Where a rotor boom is bolted up under a drone's wing, two plastic skins lie between the metal parts: the boom's, 1.2 mm thick, and the wing's, 0.8 mm. Below them is a bracket with a flat top, 38 × 44 mm; above them is an aluminium block, 40 × 24 mm, centred over it. Two M5 bolts, 9 mm either side of the centre along the block's length, pull the two together with about 3 kN each. This part must carry that clamping force past the skins, so that the joint stays tight in summer heat. A single rotor at full thrust adds 730 N of pressure. It stays on the boom when the boom is taken off. The need is 400 a year.

Plastic under a tightened bolt creeps, faster in heat, and the joint would work loose. So the skins get a window, and a metal pad fills it.

The two skins add up to 2 mm, and the pad is 2 mm thick. With a thin glue line to the bracket it meets the block above just as the skins meet each other.

It is 30 × 16 mm with 4 mm corners, which keeps it inside the block's 40 × 24 mm face and leaves plastic round the window. After the two 5.5 mm bolt holes about 419 mm² remain. Two bolts at 3 kN and the rotor's 730 N make 16 MPa, far below what 6061 aluminium can take.

I laser-cut it from sheet, so its thickness comes from the rolling mill. It is tumbled to take off burrs that would hold the joint open, and anodised.

CAD program (build123d, mm):

```python
"""Plinth insert. Passes through the boom's shell and the wing's skin, and bears on a hardpoint."""

from build123d import *

SIDES = LEFT, RIGHT = 1, -1
BOOM_BOLT_X = 9
PLINTH_INSERT = (30, 16, 2)
INSERT_R = 4


def sheet(thickness):
    """Flat pieces lie about their middle plane."""
    return Plane.XY.offset(-thickness / 2)


size = PLINTH_INSERT
holes = [(s * BOOM_BOLT_X, 0) for s in SIDES]
d = 5.5

with BuildPart() as insert:
    with BuildSketch(sheet(size[2])):
        RectangleRounded(*size[:2], INSERT_R)
        with Locations(holes):
            Circle(d / 2, mode=Mode.SUBTRACT)
    extrude(amount=size[2])

result = insert.part
```
